- Hub of a small wheel under a toy robot's foot. It must roll freely one way and lock the other way.
- Turns on a loose steel axle, 2 mm thick, 6 mm above the floor, between cheeks 14 mm apart.
- Carries a rubber tyre, 12 mm outside, 7 mm inside before it is stretched on, and 8 mm wide, midway between the cheeks.
- The axle can shift 1.5 mm forward when the foot is pushed back. A fixed edge then comes from 5.6 to 4.1 mm ahead of the axle. It is 2.3 mm wide and starts 0.4 mm beside the tyre, on the robot's left. Its flat underside is level with the axle.
- With the robot held, the floor pushes each tyre with 6.2 N, a torque of 37 N·mm.
- Travel lost before locking shortens every step: 4 mm at most for the wheel's own turn.
- 400,000 a year.

The lock is a ring of saw teeth beside the tyre, facing the fixed edge. Their tips are at 5.35 mm radius, so they clear the edge by 0.25 mm when rolling forward and overlap it by 1.25 mm when the axle shifts. Ten teeth mean at most π × 12/10 = 3.8 mm of rolling before one catches. At 37 N·mm a tooth takes about 8 N, over a root some 1.8 mm thick, which is little.

The hub is 13.6 mm long, 0.2 mm short of each cheek. The tyre sits on a 7.6 mm barrel that tapers slightly, so it can be pushed on from the plain end. Ten flutes along the barrel help it to grip.

I choose acetal because it slides on the bare axle. The bore is 2.14 mm at its narrowest and widens to both ends, as the mould's pins meet in the middle.

The model, in OpenSCAD:

```openscad
// Roller. The hub of a roller, fluted for its tyre, with its ratchet ring.
// Z runs along the axle toward the robot's left, from the tyre's middle; -X is forward and Y is up.

$fn = 96;
eps = 0.01;

ROLLER_HUB = [7.6, 13.6];
TYRE_W = 8;

AXLE_D = 2;
RATCHET_R = [4, 5.35];
RATCHET_TEETH = 10;

d = ROLLER_HUB[0];
length = ROLLER_HUB[1];
root = RATCHET_R[0];
tip = RATCHET_R[1];
step = 360 / RATCHET_TEETH;

function polar(radius, angle) = radius * [cos(angle), sin(angle)];

// The chamfer at the upper mouth of a bore.
module lead_in(z, d, size = 0.3) {
    translate([0, 0, z - size])
        cylinder(h = size + 0.1, d1 = d, d2 = d + 2 * size + 0.2);
}

// A bore that is cored from both ends, d across where the pins meet.
module waisted(low, high, d) {
    r = d / 2;
    flare = tan(0.65) * ((high - low) / 2 + 0.5);
    rotate_extrude()
        polygon([
            [0, low - 0.5],
            [r + flare, low - 0.5],
            [r, (low + high) / 2],
            [r + flare, high + 0.5],
            [0, high + 0.5]
        ]);
}

module hub() {
    rotate_extrude()
        polygon([
            [0, -length / 2],
            [d / 2 - 0.5, -length / 2],
            [d / 2 - 0.1, -length / 2 + 0.6],
            [d / 2 + 0.06, TYRE_W / 2],
            [d / 2 + 0.06, TYRE_W / 2 + eps],
            [0, TYRE_W / 2 + eps]
        ]);
}

module flutes() {
    for (k = [0 : RATCHET_TEETH - 1])
        rotate([0, 0, step * k])
            translate([d / 2 + 0.5, 0, -length / 2 - 0.2])
                cylinder(h = (length + TYRE_W) / 2 + 0.2 + 2 * eps, d1 = 2.1, d2 = 1.7);
}

module ratchet() {
    translate([0, 0, TYRE_W / 2])
        linear_extrude(height = (length - TYRE_W) / 2)
            polygon([
                for (k = [0 : RATCHET_TEETH - 1])
                    for (p = [[root, -10], [root, 0], [tip, 0], [tip, 4]])
                        polar(p[0], 181 + step * k + p[1])
            ]);
}

difference() {
    union() {
        difference() {
            hub();
            flutes();
        }
        ratchet();
    }
    waisted(-length / 2, length / 2, AXLE_D + 0.14);
    lead_in(length / 2, AXLE_D + 0.28);
}
```
